An ion source's socket is bolted to a flat bracket, open in the middle, in a vacuum chamber. Its wiring lies in a recess on the underside and has to be shut in. Design the closure; 150 a year.

Heights are from the socket's underside, angles about its axis.

- Recess: 134.5 mm across; its seat is 1.5 mm up. Nothing may stand below the underside.
- Live studs (up to 170 V) end 3.0 mm up, at radius 57 (45° and 225°) and radius 35 (135°). Keep 1.2 mm clear.
- Within 12 mm of the axis there are only insulated leads.
- Tapped 4-40 holes for holding it: radius 57, at 0° and 180°.
- Four 1/4-20 bracket bolts pass through on a 90 mm circle, at 0°, 90°, 180° and 270°.
- A gas connector, 15 mm across corners, passes at radius 25, 315°.
- The recess must pump out freely. No polymers or coatings that outgas.

The seat depth and the flush underside ask for a flat plate 1.5 mm thick. That leaves 3.0 − 1.5 = 1.5 mm to the live studs. I cut it by laser from 304 sheet, which needs no coating in vacuum.

At 134 mm across it has 0.25 mm of play all round. The bracket bolts get 6.8 mm holes and the gas connector a 16 mm hole.

A 16 mm hole in the middle vents the recess. It faces only insulated leads, so it exposes nothing live.

The two 4-40 screws must not stand proud, so their 3.2 mm holes are countersunk at 82°, the angle of stock 4-40 heads, to 5.7 mm, for the largest of them. The countersink is 1.25 / tan 41° = 1.44 mm deep and leaves 0.06 mm of straight hole under the head. A 90° countersink, 5.4 mm across, would be only 1.1 mm deep. A 5.4 mm head of 82° measures 1.1 / tan 41° = 1.27 mm from its top down to 3.2 mm across, so it would stand 1.27 − 1.1 = 0.17 mm proud. The screws must have undercut heads, 1.2 mm high: a full head is up to 1.7 mm high, more than the plate.

The part in FreeCAD (millimetres):

```python
"""Socket cover. Shuts the terminals and leads in; the hole in its middle vents them."""

import FreeCAD as App
import Part
from FreeCAD import Vector
from math import cos, radians, sin, tan

NO4_CLEAR = 3.2  # 4-40
MOUNT_CLEAR = 6.8  # 1/4-20
PORT_CLEAR = 16  # 1/8 NPT
FLAT_HEAD_D = 5.7  # the largest 4-40 head
FLAT_HEAD_ANGLE = 82
ROD_R = 57
TIE_ANGLES = (0, 180)
GAS_R = 25
GAS_ANGLE = 315
MOUNT_PCD, MOUNT_ANGLES = 90, (0, 90, 180, 270)
COVER_D = 134
COVER_T = 1.5
COVER_BORE = 16


def spots(r, *angles):
    return [Vector(r * cos(radians(a)), r * sin(radians(a)), 0) for a in angles]


GAS = spots(GAS_R, GAS_ANGLE)
MOUNTS = spots(MOUNT_PCD / 2, *MOUNT_ANGLES)
COVER_SCREWS = spots(ROD_R, *TIE_ANGLES)


def countersink(d, angle, at):
    return Part.makeCone(d / 2, 0, d / 2 / tan(radians(angle / 2)), at)


cover = Part.makeCylinder(COVER_D / 2, COVER_T)
cover = cover.cut(Part.makeCylinder(COVER_BORE / 2, COVER_T))
for d, places in ((MOUNT_CLEAR, MOUNTS), (PORT_CLEAR, GAS), (NO4_CLEAR, COVER_SCREWS)):
    for p in places:
        cover = cover.cut(Part.makeCylinder(d / 2, COVER_T, p))
for p in COVER_SCREWS:
    cover = cover.cut(countersink(FLAT_HEAD_D, FLAT_HEAD_ANGLE, p))

result = cover
Part.show(result)
```
